This is the visible front half of a robot's upper arm; a metal plate inside carries all load. Two parallel joint axes stand 135 mm apart, square to the plane where a back cover meets this part. From that plane, the collars of both neighbouring links end at 44.8 mm; they are 72.4 mm across and turn against this part. At the first axis the neighbour has a lip, 66.2 mm across, that reaches 2.6 mm further in. At the second, the neighbour's bore is 67.4 mm and expects such a lip from here. The cover's edge is 75 mm wide at the axes and 68 midway, with round ends and screws midway, 25 mm to each side. A rebate inside that edge, 2.2 mm deep, starts 1.2 mm in from the outside. The plate's near face lies at 23 mm, with screw holes on the centre line 50 and 80 mm from the first axis. 1,200 a year, used indoors.

Everything that mates here faces up or down the joint axes, so I draw the moulding along them: both collars, all the bosses and the lip then come out without slides. PC-ABS with a 2.5 mm wall is enough for a cover that takes only knocks.

Both collars end at 44 mm, which leaves a 0.8 mm seam to the turning neighbours. They widen by 1° toward the body for draft and run into it through a 5 mm blend. The second collar carries a lip 1.54 mm thick and 66.2 mm across, so 0.6 mm stays free all round inside the neighbour and there is no straight way in through the seam.

Two bosses come down to the plate at 23 mm and two more stand at the cover's edge. All are 6.2 mm across with tapered pilots for 2.9 mm tapping screws. A tongue, 1.18 mm thick and 2 mm high, runs round the edge and keeps the cover in line.

The part in build123d (millimetres):

```python
"""Upper arm shell."""

import functools
import math
from collections import namedtuple
from build123d import *

UPPER_L = 135
WRIST_OFFSET = 88.8  # from the first neighbour's centre plane to the plane where the cover meets this part
TAPPING_PILOT = 2.35  # at the mouth, for 2.9 screws
PLATE_T = 6
BIG_FACE = 17
UPPER_BOSSES = (50, 80)
WALL, DRAFT, END_DRAFT = 2.5, 1, 0.6
SEAM, BLEND = 0.8, 5
LIP_GAP, LIP_T, LIP_L = 0.6, 1.6, 2.6  # the lip that runs inside the next link
TONGUE_IN, TONGUE_T, TONGUE_H = 1.3, 1.18, 2  # between a shell and its cover
BOSS_D = 6.2
RIB_T = 1.5
BALL_R, COLLAR_R, COLLAR_H = 37.5, 36.2, 44
Skin = namedtuple("Skin", "rows start end collars")
UPPER = Skin(((0, BALL_R), (UPPER_L / 2, 34), (UPPER_L, BALL_R)), "dome", "dome", ((0, COLLAR_R, WRIST_OFFSET - COLLAR_H - SEAM, False), (UPPER_L, COLLAR_R, COLLAR_H, True)))
HEAD_EDGE = 2
HEAD_CROWN = 1.5
UPPER_SCREWS = [(UPPER_L / 2, y) for y in (-25, 25)]


def slope(degrees):
    return math.tan(math.radians(degrees))


def turned(*outline):
    """A solid turned about Z from (radius, z) corners; a third number chamfers that corner."""
    with BuildPart() as part:
        with BuildSketch(Plane.XZ) as section:
            Polygon(*[p[:2] for p in outline], align=None)
            for r, z, size in (p for p in outline if len(p) > 2):
                chamfer(section.vertices().sort_by_distance((r, z, 0))[0], size)
        revolve(axis=Axis.Z)
    return part.part


def post(d, z0, z1, grow=0.5):
    """A moulded post or core pin, d across at z0, that grows toward z1 by its draft."""
    return turned((0, z0), (d / 2, z0), (d / 2 + abs(z1 - z0) * slope(grow), z1), (0, z1))


def block(x0, x1, y0, y1, z0, z1, grow=0):
    """A rectangular rib or pocket that starts at z0 and grows toward z1 by its draft."""
    with BuildPart() as part:
        for z, more in ((z0, 0), (z1, 2 * abs(z1 - z0) * slope(grow))):
            with BuildSketch(Plane(((x0 + x1) / 2, (y0 + y1) / 2, z))):
                Rectangle(abs(x1 - x0) + more, abs(y1 - y0) + more)
        if grow:
            loft(ruled=True)
        else:
            extrude(part.pending_faces[0], z1 - z0, dir=(0, 0, 1))
    return part.part


def half_outline(skin, inset):
    """One side of a link's outline, so far inside its surface; an inner one runs past an open end."""
    rows = [(x, r - inset) for x, r in skin.rows]
    with BuildSketch() as outline:
        with BuildLine():
            tips = []
            for k, how, way in ((0, skin.start, -1), (-1, skin.end, 1)):
                x, r = rows[k]
                if how == "dome":
                    tips.append((x + way * r, 0))
                    RadiusArc(rows[k], tips[-1], way * r)
                elif how == "open":
                    rows[k] = (x + way * inset, r)
                    tips.append((rows[k][0], 0))
                    Line(rows[k], tips[-1])
                else:
                    top = x + way * (HEAD_EDGE - HEAD_CROWN - inset)
                    rows[k] = (top - way * HEAD_EDGE, r)
                    tips.append((top + way * HEAD_CROWN, 0))
                    RadiusArc(rows[k], (top, r - HEAD_EDGE), way * HEAD_EDGE)
                    Line((top, r - HEAD_EDGE), tips[-1])
            if len({r for _, r in rows}) > 1:
                Spline(rows, tangents=((1, 0), (1, 0)))
            else:
                Line(*rows)
            Line(*tips)
        make_face()
    return outline.sketch


@functools.cache
def skin_of(skin, inset=0, side=1):
    """A link's body on the collars' side (1), on the cover's side (-1) or all round (0)."""
    with BuildPart() as body:
        revolve(half_outline(skin, inset), Axis.X, 180 * side or 360)
        if side >= 0:
            spine, collars = body.part, []
            for x, r, high, lipped in skin.collars:
                top = high + (inset and (-inset if lipped else 1))
                cone = post(2 * (r - inset + (high - top) * slope(DRAFT)), top, 0, DRAFT)
                collars.append(cone.moved(Location((x, 0, 0), (0, 0, 0 if x else 180))))
            add(spine + collars, mode=Mode.REPLACE)
            fillet([e for e in new_edges(spine, *collars, combined=body.part) if e.geom_type != GeomType.LINE and 1 < e.center().Z < BALL_R], BLEND + inset)
    return body.part


def rim(skin, inset, depth, short):
    """The link's outline as a slab under the parting, which stops so far short of an open end."""
    first, last = skin.rows[0][0], skin.rows[-1][0]
    with BuildPart() as slab:
        with BuildSketch():
            add(half_outline(skin, inset))
            mirror(about=Plane.XZ)
        extrude(amount=depth, dir=(0, 0, -1))
        add(block(first + (short if skin.start == "open" else -2 * BALL_R), last + 2 * BALL_R, -2 * BALL_R, 2 * BALL_R, -5, 5), mode=Mode.INTERSECT)
    return slab.part


def lip(r, high):
    root = r - WALL - LIP_GAP
    return turned((root - LIP_T - 1, high - 1), (root, high - 1), (root - (LIP_L + 1) * slope(DRAFT), high + LIP_L, 0.4), (root - LIP_T - 1, high + LIP_L))


def lip_bore(r, high):
    return post(2 * (r - WALL - LIP_GAP - LIP_T), high + LIP_L, high - 2 * WALL, DRAFT)


def end_draft(x, way):
    """What lies beyond an open end that faces that way along X; the end leans back from the parting."""
    back = x - way * 2 * BALL_R * slope(END_DRAFT)
    with BuildPart() as beyond:
        with BuildSketch(Plane.XZ):
            Polygon((x, 0), (back, 2 * BALL_R), (x + way * WALL, 2 * BALL_R), (x + way * WALL, -2 * BALL_R), (back, -2 * BALL_R), align=None)
        extrude(amount=2 * BALL_R, both=True)
    return beyond.part


def wall_at(skin, x, y):
    """How far the inside of the wall lies from the parting."""
    r = half_outline(skin, WALL).intersect(Edge.make_line((x, 0), (x, BALL_R)))[0].length
    return math.sqrt(r * r - y * y)


def screw_boss(y, way, d):
    """A boss at y that stands on the parting, tied to the wall beside it."""
    with BuildPart() as boss:
        with Locations((0, y)):
            add(post(d, 0, way * BALL_R, 0.6))
        add(block(-RIB_T / 2, RIB_T / 2, y, math.copysign(BALL_R, y), way * (TONGUE_H + 1), way * BALL_R, 0.6))
    return boss.part


def pilot_hole(mouth, end):
    return post(TAPPING_PILOT, mouth, end, -0.55)


skin = UPPER
screws = UPPER_SCREWS
plate_bosses = [(x, BIG_FACE + PLATE_T) for x in UPPER_BOSSES]
ribs = ()

with BuildPart() as shell:
    add(skin_of(skin))
    with BuildPart(mode=Mode.PRIVATE) as room:
        add(skin_of(skin, WALL))
        add([screw_boss(y, 1, BOSS_D).moved(Pos(x, 0)) for x, y in screws], mode=Mode.SUBTRACT)
        add([post(BOSS_D, z, 2 * BALL_R, 0.6).moved(Pos(x, 0)) for x, z in plate_bosses] + list(ribs), mode=Mode.SUBTRACT)
    add(room.part, mode=Mode.SUBTRACT)
    if skin.start == "open":
        add(end_draft(skin.rows[0][0], -1), mode=Mode.SUBTRACT)
    for x, r, high, lipped in skin.collars:
        if lipped:
            with Locations((x, 0)):
                add(lip(r, high))
                add(lip_bore(r, high), mode=Mode.SUBTRACT)
    add(rim(skin, TONGUE_IN, TONGUE_H, 4) - rim(skin, TONGUE_IN + TONGUE_T, TONGUE_H + 1, 3))
    for x, y, z, into_wall in [(x, y, 0, 0) for x, y in screws] + [(x, 0, z, 0.4 * WALL) for x, z in plate_bosses]:
        with Locations((x, y)):
            add(pilot_hole(z - 1, wall_at(skin, x, abs(y) + 1) + into_wall), mode=Mode.SUBTRACT)

result = shell.part
```
